This is the bare main circuit board of a 20 g quadcopter; please settle its outline, thickness and holes. It lies flat at the seam between two hull shells, which clamp it. Take the middle of the aircraft as datum, nose toward -y.

The hull is an X, 23 mm across its waist, with arms 7 mm wide and 1 mm walls. Clamping bosses with 1.4 mm screws stand 15.5 mm out on each diagonal. Two locating posts, 1 mm thick in x and 2 mm wide in y, stand at x = ±9.8 and are tied to the side walls. The camera's housing, 5.6 mm wide, passes through the board's plane with its back at y = -6.4. Motor leads of 0.45 mm rise 22.6 mm out on each diagonal and are soldered to the board 19.9 mm out.

Grams matter, and the board sees crashes. Yearly need: 200,000.

The leads want solder points far out on the arms, so the board is a cross that follows the hull. Its edge runs 1.25 mm inside the hull's outline, which clears the 1 mm walls and leaves arms 4.5 mm wide. They end 21.4 mm out, about 0.9 mm short of the rising leads.

I choose FR4 only 0.8 mm thick: the usual 1.6 mm would double the laminate's mass, and four clamped arms support the thin board well. Etching and routing give it its form.

The screws pass through 1.6 mm holes, with at least 1.4 mm of board beside them. The screws don't locate it; two notches open to the flanks do, with 0.075 mm of play on the three sides that they enclose. A slot 6.2 mm wide from the nose lets the camera sit through the board, 0.3 mm free at each side and 0.2 mm behind.

CAD program (FreeCAD, mm):

```python
"""Flight board."""

import math
import FreeCAD as App
import Part
from FreeCAD import Vector

WAIST, ARM_WIDTH = 11.5, 7  # half the hull's width between the arms; width of an arm
CAMERA = 5.6
CAMERA_BACK = -6.4
SCREW_AT = 15.5
SCREW_CLEAR = 1.6
BOARD_T, BOARD_INSET, BOARD_REACH = 0.8, 1.25, 21.4  # cross-shaped flight board
GUIDE_X = 9.8
GUIDE_T = 1
GUIDE_W = 2
GUIDE_PLAY = 0.15


def outline(corners, inset=0):
    """A face through corners (x, y, radius), given anticlockwise, with every side moved in by inset."""
    points, rounds = [Vector(x, y, 0) for x, y, _ in corners], []
    for k, (_, _, radius) in enumerate(corners):
        come, go = (points[k] - points[k - 1]).normalize(), (points[(k + 1) % len(points)] - points[k]).normalize()
        turn = math.atan2(come.cross(go).z, come.dot(go))
        inward = Vector(0, 0, 1).cross(come + go).normalize()
        corner, side = points[k] + inward * (inset / math.cos(turn / 2)), math.copysign(1, turn)
        radius = max(radius - side * inset, 0.1)
        reach = radius * math.tan(abs(turn) / 2)
        rounds.append((corner - come * reach, corner + inward * (side * radius * (1 / math.cos(turn / 2) - 1)), corner + go * reach))
    edges = []
    for before, (start, middle, end) in zip(rounds[-1:] + rounds, rounds):
        edges.append(Part.LineSegment(before[2], start).toShape())
        edges.append(Part.Arc(start, middle, end).toShape())
    return Part.Face(Part.Wire(edges))


def oblong(x0, x1, y0, y1, r):
    return [(x0, y0, r), (x1, y0, r), (x1, y1, r), (x0, y1, r)]


def turned(x, y, angle):
    return App.Rotation(Vector(0, 0, 1), angle).multVec(Vector(x, y, 0))


def on_arms(along):
    """The same place on each of the four arms."""
    return [turned(along, 0, angle) for angle in (225, 315, 45, 135)]


FLANK_R = (WAIST - ARM_WIDTH / math.sqrt(2)) / (math.sqrt(2) - 1)  # one arc joins two arms


def star(reach, r):
    """Corners of the hull in plan, with arms that end at reach."""
    one = [(reach, -ARM_WIDTH / 2, r), (reach, ARM_WIDTH / 2, r), (ARM_WIDTH / 2, ARM_WIDTH / 2, FLANK_R)]
    corners = []
    for angle in (45, 135, 225, 315):
        for x, y, radius in one:
            p = turned(x, y, angle)
            corners.append((p.x, p.y, radius))
    return corners


up = Vector(0, 0, BOARD_T)
board = outline(star(BOARD_REACH + BOARD_INSET, BOARD_INSET + 0.6), BOARD_INSET).extrude(up)

cuts = [outline(oblong(-CAMERA / 2 - 0.3, CAMERA / 2 + 0.3, -2 * WAIST, CAMERA_BACK + 0.2, 0.6)).extrude(up)]
cuts += [Part.makeCylinder(SCREW_CLEAR / 2, BOARD_T, place) for place in on_arms(SCREW_AT)]
slot_x, slot_y = GUIDE_T + GUIDE_PLAY / 2, (GUIDE_W + GUIDE_PLAY) / 2
for x in (GUIDE_X + GUIDE_T / 2, -GUIDE_X - GUIDE_T / 2):
    cuts.append(outline(oblong(x - slot_x, x + slot_x, -slot_y, slot_y, 0.5)).extrude(up))

result = board.cut(cuts)
Part.show(result)
```
